An upright gear shaft in a welding carriage's drive needs its top bearing held and its housing closed against dust. Take the housing's top face as zero. The housing has a 32 mm bore on the shaft's axis, with a recess 46 mm wide and 3 mm deep at its mouth, and four M3 threads in the recess's floor on a radius of 19 mm. The bearing is a 6900 (10 × 22 × 6 mm), and its upper face lies 5 mm down, flush with the shaft's end. At stall it pushes up to 1,000 N sideways and 350 N upward. The shaft needs 0.1 mm of end play, and nothing may stand above the housing. The yearly number is 300.

The cover is also the bearing's housing, so its fit in the bore decides where the shaft runs. A spigot of 31.97 mm, 9 mm long, centres it in the 32 mm bore. The bearing's seat is turned in the same set-up as the spigot, so that the two are concentric.

The seat is 21.99 mm in diameter, a light press fit, and 7.1 mm deep. The bearing's lower face lies 1 mm inside its mouth, which leaves the 0.1 mm of play above. A further recess, 18 mm wide and 1.4 mm deep, keeps inner ring and shaft clear of the cover, so the upward push goes through the outer ring only. Above it, 3.5 mm of metal closes the top.

The flange is 45.8 mm wide and 3 mm thick, and fills the housing's recess. Four countersunk M3 holes keep the screws flush. The cover is turned from aluminium 6061-T6 and black anodised.

The model, in OpenSCAD:

```openscad
// Round cover. z = 0 is the spigot's lower end; the flange's top, at z = 12, lies level with the housing's top face.

$fn = 192;
eps = 0.01;

EDGE = 0.4;  // lead-in on shaft ends and bores
TIGHT = 0.01;  // K7 seats for the bearings' outer rings
END_FLOAT = 0.1;  // a shaft's play between its two bearings
COVER_D = 46;
COVER_T = 3;
COVER_SPIGOT = 32;
COVER_SCREW_R = 19;
COVER_STEPS = [[COVER_SPIGOT - 0.03, 9], [COVER_D - 0.2, COVER_T]];
COVER_BORE = [[22 - TIGHT, 7 + END_FLOAT], [18, 1.4]];
SCREW = 3;
CLEARANCE = 3.4;

height = COVER_STEPS[0][1] + COVER_T;

// A clearance hole with a 90 degree countersink, down from z = 0.
module clear(m, wall) {
    sink_r = 2.24 * m / 2;
    translate([0, 0, -wall - eps])
        cylinder(d = CLEARANCE, h = wall + 2 * eps);
    translate([0, 0, -sink_r + 0.5])
        cylinder(r1 = 0.5, r2 = sink_r + eps, h = sink_r - 0.5 + eps);
}

// The spigot and the flange, with a lead-in on every outer corner.
module body() {
    spigot_r = COVER_STEPS[0][0] / 2;
    flange_r = COVER_STEPS[1][0] / 2;
    shoulder = COVER_STEPS[0][1];
    rotate_extrude()
        polygon([
            [0, 0],
            [spigot_r - EDGE, 0],
            [spigot_r, EDGE],
            [spigot_r, shoulder],
            [flange_r - EDGE, shoulder],
            [flange_r, shoulder + EDGE],
            [flange_r, height - EDGE],
            [flange_r - EDGE, height],
            [0, height]
        ]);
}

// The bearing's seat and the relief above it, from z = 0.
module bore() {
    seat_r = COVER_BORE[0][0] / 2;
    relief_r = COVER_BORE[1][0] / 2;
    seat = COVER_BORE[0][1];
    depth = seat + COVER_BORE[1][1];
    rotate_extrude()
        polygon([
            [0, -eps],
            [seat_r + EDGE + eps, -eps],
            [seat_r, EDGE],
            [seat_r, seat],
            [relief_r + EDGE, seat],
            [relief_r, seat + EDGE],
            [relief_r, depth],
            [0, depth]
        ]);
}

difference() {
    body();
    bore();
    for (k = [0:3])
        rotate([0, 0, 90 * k])
            translate([COVER_SCREW_R, 0, height])
                clear(SCREW, COVER_T);
}
```
